Some thin tubes on a cornet's slides have another pipe soldered into one end. That end needs strengthening, and it should look finished.

- The tube is 13.5 mm outside, with a wall of only 0.36 mm.
- The pipe inside it is 12.7 mm across and goes in 3 mm.
- The part goes round the outside of the tube, level with its end.
- A parallel tube of the same size runs 19 mm away, centre to centre. Polishing cloths pass between them, and fingers touch them from outside.
- Exposure: sweat, polish and the odd knock.
- Four per instrument, so 4,000 a year.

A wall of 0.36 mm dents easily at its edge, so the ring puts metal exactly there. It is turned from cartridge brass tube, which wastes less than bar on a part that is nearly all hole, and is silver plated with the rest.

The bore is 13.6 mm, which leaves 0.05 mm a side for solder on the 13.5 mm tube. The ring is 1.3 mm wide. Its outside rises from 14 mm at the edges to 14.5 mm in the middle, with rounded corners that don't catch a cloth. At the crown it adds 0.45 mm, more than the tube's own wall. Next to the parallel tube, 19 mm away, it still leaves a gap of more than 4 mm.

The part in FreeCAD (millimetres):

```python
"""Tube ring."""

import math

import FreeCAD as App
import Part
from FreeCAD import Vector

BEAD_W = 1.3
TUBE_RING_D, TUBE_RING_BORE = (14, 14.5), 13.6  # the beads on the ends of the outer tubes

d, top = TUBE_RING_D
rise = (top - d) / 2

# the 45 degree corners at the largest diameter are rounded
r = 0.6
t = r * math.tan(math.radians(22.5))  # from the corner to the ends of its arc
leg = t * math.cos(math.radians(45))
mid_x = top / 2 - r + r * math.cos(math.radians(22.5))
mid_z = rise + t - r * math.sin(math.radians(22.5))

p1 = Vector(TUBE_RING_BORE / 2, 0, 0)
p2 = Vector(d / 2, 0, 0)
p3 = Vector(top / 2 - leg, 0, rise - leg)
p4 = Vector(top / 2, 0, rise + t)
p5 = Vector(top / 2, 0, BEAD_W - rise - t)
p6 = Vector(top / 2 - leg, 0, BEAD_W - rise + leg)
p7 = Vector(d / 2, 0, BEAD_W)
p8 = Vector(TUBE_RING_BORE / 2, 0, BEAD_W)

profile = Part.Wire(
    [
        Part.LineSegment(p1, p2).toShape(),
        Part.LineSegment(p2, p3).toShape(),
        Part.Arc(p3, Vector(mid_x, 0, mid_z), p4).toShape(),
        Part.LineSegment(p4, p5).toShape(),
        Part.Arc(p5, Vector(mid_x, 0, BEAD_W - mid_z), p6).toShape(),
        Part.LineSegment(p6, p7).toShape(),
        Part.LineSegment(p7, p8).toShape(),
        Part.LineSegment(p8, p1).toShape(),
    ]
)

result = Part.Face(profile).revolve(Vector(0, 0, 0), Vector(0, 0, 1), 360)
Part.show(result)
```
